A plug-in drive, 76 wide, 105 long and 7.5 thick, needs a part that carries it in a server bay. Datum: middle of the drive's front face; x right, y rear; mm.

- Bay grooves are 80 apart and 8.3 high. Nothing may lie behind the drive's front face except beside the drive.
- M3 countersunk screws, heads 5.5 and flush, enter both sides at y 97.6. They pass 1 mm plates, fixed inside this part and countersunk to 4.7 on their outer faces.
- A cast front bears on this part, with 2.2 pegs at x -14.5, 15 and 33.3 to be riveted flush. It passes on a 30 N pull.
- M2 screws at x -4.8 and 19.2; 1.5 light pipes at 3.2 and 11.2.
- A slider's foot, x -27.5 to -22 and 1.5 thick, moves 1.5 left and is stopped here both ways.
- 1.4 l/s of air passes to the drive; no opening over 10, for shielding.
- 200,000 a year.

Two sides and a front in one conductive piece suggest a U of sheet steel. I stamp it from 0.8 mm DC01 in a progressive die, bend it to an inner radius of 0.6 mm, and zinc-plate it after the plates are spot-welded in.

The rails are 79.7 mm over their outer faces and 8 mm high, and taper to 5.2 mm at the rear to enter the grooves. A long rib pressed 0.9 mm inward steadies the drive, with about 0.2 mm of play. The M3 countersink is 6.3 mm wide and 0.45 mm deep; a plain 5.4 mm hole then leads to the plate, whose 4.7 mm countersink continues the same cone.

The cross member lies wholly in front of the drive. Peg holes are 2.3 mm, countersunk to 3.2 mm at the rear, so that the riveted heads end flush. Six vents, each at most 5 mm wide and high, give 1.26 cm2 between the holes. The slider's slot is 7 mm long: 5.5 mm of foot plus 1.5 mm of stroke.

CAD program (FreeCAD, mm):

```python
"""Frame."""

import FreeCAD as App
import Part
from FreeCAD import Vector

DRIVE_W = 76
CASE_L = 105
FRONT_SCREW_X = (-4.8, 19.2)
SIDE_SCREW_Y = 97.6
LAMP_X = (3.2, 11.2)
CARRIER_T = 8
MID = CARRIER_T / 2
SHEET_T, BEND_R, SPACER_T = 0.8, 0.6, 1
RAIL_X = DRIVE_W / 2 + SPACER_T + 0.05  # inner face
RAIL_OUT = RAIL_X + SHEET_T
CROSS_Y = 0  # the cross member lies on the drive's front face, and only the rails reach behind it, beside the drive
TAPER_Y, TIP_H, NICK_Y = 97, 5.2, 81
TIP_R = 0.8
RIB_Y, RIB_W, RIB_H = (4, 79), 1.8, 0.9
SINK_D = 6.3
SINK_DEPTH = 0.45
PIVOT = Vector(33.3, -11.6, 0)
EAR_X = (-14.5, 15)  # the cast front's first two pegs
PEG_X = (*EAR_X, PIVOT.x)  # cast on the front and riveted flush in the cross member; the last takes the pull
PEG_HOLE_D = 2.3
PEG_HEAD_D = 3.2
FRONT_SCREW_HOLE_D, PIPE_HOLE_D = 2.4, 1.7
BODY_REAR = CROSS_Y - SHEET_T
CRADLE_W = 3.8
STROKE = 1.5
BLADE_T = 1.5
FOOT_X = (-27.5, -22)
VENT_X, VENT_H, VENT_R = (-21, 30.8), 5, 0.5
PEG_BAR = 5
SCREW_BAR = 4.4
MULLION_X = 26.1
MULLION_W = 1


def polygon(points):
    """The flat face within a list of corners."""
    return Part.Face(Part.makePolygon(points + points[:1]))


def span(u, v, r):
    """A cutter for a rounded window in the cross member, between two pairs of limits."""
    block = Part.makeBox(u[1] - u[0], 2, v[1] - v[0], Vector(u[0], CROSS_Y - 2, v[0]))
    return block.makeFillet(r, [e for e in block.Edges if e.BoundBox.YLength > 1])


def bend(grow):
    """The block within the bent sheet, grown by an amount at the sides and the front."""
    x, y = RAIL_X + grow, CROSS_Y - grow
    block = Part.makeBox(2 * x, CASE_L - y, 2 * MID, Vector(-x, y, -MID))
    corners = [e for e in block.Edges if e.BoundBox.ZLength > 1 and e.CenterOfMass.y < y + 0.01]
    return block.makeFillet(BEND_R + grow, corners)


def countersunk(hole_d, head_d, depth, place, direction):
    """A cutter for a hole with a 90 degree countersink, from its head inward."""
    hole = Part.makeCylinder(hole_d / 2, depth, place, direction)
    head = Part.makeCone(head_d / 2, hole_d / 2, (head_d - hole_d) / 2, place, direction)
    return hole.fuse(head)


def gaps(limits, *bars):
    """The openings between two limits in x, beside bars of (places, width)."""
    sides = [x + side * w / 2 for x, w in sorted((x, w) for xs, w in bars for x in xs) for side in (-1, 1)]
    ends = [limits[0], *sides, limits[1]]
    return [(left, right) for left, right in zip(ends[::2], ends[1::2]) if right - left > 1]


def rail_corners():
    """One side of a rail, as (y, z)."""
    return [
        (NICK_Y - 0.8, MID),
        (NICK_Y - 0.4, MID - 0.3),
        (NICK_Y + 0.4, MID - 0.3),
        (NICK_Y + 0.8, MID),
        (TAPER_Y, MID),
        (CASE_L, TIP_H / 2),
    ]


def vents():
    """The windows of the cross member, as limits in x; none is over 5 across."""
    return gaps(VENT_X, (EAR_X, PEG_BAR), (FRONT_SCREW_X, SCREW_BAR), (LAMP_X, CRADLE_W), ([MULLION_X], MULLION_W))


def foot_slot():
    """The slot in the cross member whose ends stop the slider."""
    return (FOOT_X[0] - STROKE, FOOT_X[1]), (-BLADE_T / 2 - 0.4, BLADE_T / 2 + 0.4)


edge = [(BODY_REAR, MID), *rail_corners()]
outline = [(y, -z) for y, z in edge] + edge[::-1]
profile = polygon([Vector(-DRIVE_W, y, z) for y, z in outline]).extrude(Vector(2 * DRIVE_W, 0, 0))
tips = [e for e in profile.Edges if e.BoundBox.XLength > 1 and e.CenterOfMass.y > CASE_L - 0.01]
profile = profile.makeFillet(TIP_R, tips)
frame = bend(SHEET_T).cut(bend(0)).common(profile)

# the rib is pressed inward, and steadies the drive
top = RIB_W / 2
base = top + RIB_H
start, end = RIB_Y[0] + top, RIB_Y[1] - top
bar = polygon(
    [Vector(0, start, -base), Vector(0, start, base), Vector(RIB_H, start, top), Vector(RIB_H, start, -top)]
).extrude(Vector(0, end - start, 0))
near_end = polygon(
    [Vector(0, start, 0), Vector(RIB_H, start, 0), Vector(RIB_H, start, top), Vector(0, start, base)]
).revolve(Vector(0, start, 0), Vector(1, 0, 0), 180)
far_end = near_end.rotated(Vector(0, sum(RIB_Y) / 2, 0), Vector(1, 0, 0), 180)
rib = bar.multiFuse([near_end, far_end]).removeSplitter()
bump = rib.translated(Vector(-RAIL_X, 0, 0))
dent = rib.translated(Vector(-RAIL_OUT, 0, 0))
frame = frame.fuse(bump).fuse(bump.rotated(Vector(0, 0, 0), Vector(0, 1, 0), 180))
frame = frame.cut(dent).cut(dent.rotated(Vector(0, 0, 0), Vector(0, 1, 0), 180))

for side in 1, -1:
    place = Vector(side * RAIL_OUT, SIDE_SCREW_Y, 0)
    frame = frame.cut(countersunk(SINK_D - 2 * SINK_DEPTH, SINK_D, 2, place, Vector(-side, 0, 0)))

for x in PEG_X:
    frame = frame.cut(countersunk(PEG_HOLE_D, PEG_HEAD_D, 2, Vector(x, CROSS_Y, 0), Vector(0, -1, 0)))

for xs, d in (FRONT_SCREW_X, FRONT_SCREW_HOLE_D), (LAMP_X, PIPE_HOLE_D):
    for x in xs:
        frame = frame.cut(Part.makeCylinder(d / 2, 2, Vector(x, CROSS_Y, 0), Vector(0, -1, 0)))
frame = frame.cut(span(*foot_slot(), 0.4))
for x in vents():
    frame = frame.cut(span(x, (-VENT_H / 2, VENT_H / 2), VENT_R))

result = frame.removeSplitter()
Part.show(result)
```
